We need the larger half of a two-part gear in a servo's train. A pinion with 10 teeth of module 0.4, shifted +0.4, drives it at 9.0 mm centres. The wheel sits on the end of a hardened pinion of 13 teeth, module 0.4, shifted +0.25, whose teeth are ground down to 5.3 mm across over the last 2.2 mm, and it must pass 0.82 N m on to it when the output jams. On the far side, 10.8 mm from the axis, turns a shaft 6.7 mm across. There are 3.05 mm of height between the gear below and the housing's bush above. It runs greased, at about 200 rpm, 20,000 pieces a year.

The centres fix 35 teeth, shifted -0.4 to match the pinion. The wheel is then 14.5 mm over the tips and clears the far shaft by 0.2 mm.

At a jam the teeth carry 0.82 / 0.007 = 117 N. Over a 2.2 mm face that is about 400 MPa, more than brass stands, so I use 16MnCr5, hobbed and case-hardened. It is a flat disc as thick as the pinion's stub is long, without a hub.

The hole is broached with 13 lobes, so the stub's teeth key the joint. Once hardened, the hole can't yield to a tight flank and might crack. So it grips only the ground crowns, by 0.02 mm on the diameter, and leaves at least 0.04 of play across each tooth and 0.15 over the roots. The lobes' outer corners have a 0.05 mm radius. Should the grip ever slip, the teeth catch after that small play.

CAD program (build123d, mm):

```python
"""Third wheel."""

import math
from collections import namedtuple
from build123d import *

Gear = namedtuple("Gear", "module teeth shift backlash")
WHEEL_3 = Gear(0.4, 35, -0.4, 0.065)
PINION_3 = Gear(0.4, 13, 0.25, 0.04)
PRESSURE_ANGLE = 20
STUB_3 = 5.3
STUB_GRIP = 0.02
HARD_FLANK_PLAY, HARD_ROOT_GAP, HARD_CORNER_R = 0.04, 0.3, 0.05  # the third wheel's socket, which is hardened and can't yield to its stub


def tip_d(gear):
    return gear.module * (gear.teeth + 2 + 2 * gear.shift)


def root_d(gear):
    return gear.module * (gear.teeth - 2.5 + 2 * gear.shift)


WHEEL_3_T = 2.2


def polar(radius, degrees):
    return radius * math.cos(math.radians(degrees)), radius * math.sin(math.radians(degrees))


def half_tooth(gear, radius):
    """Half the angle that a tooth spans at this radius, in degrees."""
    involute = lambda a: math.tan(a) - a
    pitch_r, alpha = gear.module * gear.teeth / 2, math.radians(PRESSURE_ANGLE)
    thickness = gear.module * (math.pi / 2 + 2 * gear.shift * math.tan(alpha)) - gear.backlash
    base_r = pitch_r * math.cos(alpha)
    return math.degrees(thickness / (2 * pitch_r) + involute(alpha) - involute(math.acos(min(base_r / radius, 1))))


def toothed(gear, outside=None):
    """The outline of a spur gear, with a tooth on +x."""
    root_r, tip_r, pitch = root_d(gear) / 2, (outside or tip_d(gear)) / 2, 360 / gear.teeth
    start_r = max(root_r, gear.module * gear.teeth / 2 * math.cos(math.radians(PRESSURE_ANGLE)))
    flank = [(r, half_tooth(gear, r)) for r in (start_r, (start_r + tip_r) / 2, tip_r)]
    foot, land = flank[0][1], flank[2][1]
    with BuildSketch(mode=Mode.PRIVATE) as outline:
        with BuildLine():
            for k in range(gear.teeth):
                middle = k * pitch
                for side in (-1, 1):
                    ThreePointArc(*[polar(r, middle + side * half) for r, half in flank])
                    if start_r > root_r:
                        Line(polar(root_r, middle + side * foot), polar(start_r, middle + side * foot))
                ThreePointArc(polar(tip_r, middle - land), polar(tip_r, middle), polar(tip_r, middle + land))
                ThreePointArc(polar(root_r, middle + foot), polar(root_r, middle + pitch / 2), polar(root_r, middle + pitch - foot))
        make_face()
    return outline.sketch


def phase(pinion):
    """How far a pinion is turned so that a gap, not a tooth, faces -x."""
    return 0 if pinion.teeth % 2 else 180 / pinion.teeth


def hard_socket(pinion, stub_d):
    """The broached hole in a hardened hub: it grips the shortened teeth on their ground crowns, and clears their flanks and root fillets."""
    inner_r, outer_r = (root_d(pinion) + HARD_ROOT_GAP) / 2, (stub_d - STUB_GRIP) / 2
    half = half_tooth(pinion, inner_r) + math.degrees(HARD_FLANK_PLAY / 2 / inner_r)
    with BuildSketch(mode=Mode.PRIVATE) as outline:
        with PolarLocations(0, pinion.teeth, phase(pinion)):
            Polygon((0, 0), polar(stub_d, -half), polar(stub_d, half), align=None)
        Circle(inner_r)
        Circle(outer_r, mode=Mode.INTERSECT)
        fillet(outline.vertices().filter_by(lambda v: math.hypot(v.X, v.Y) > inner_r + HARD_CORNER_R), HARD_CORNER_R)
    return outline.sketch


gear = WHEEL_3
thickness = WHEEL_3_T
socket = hard_socket(PINION_3, STUB_3)

with BuildPart() as wheel:
    with BuildSketch():
        add(toothed(gear))
        add(socket, mode=Mode.SUBTRACT)
    extrude(amount=thickness)

result = wheel.part
```
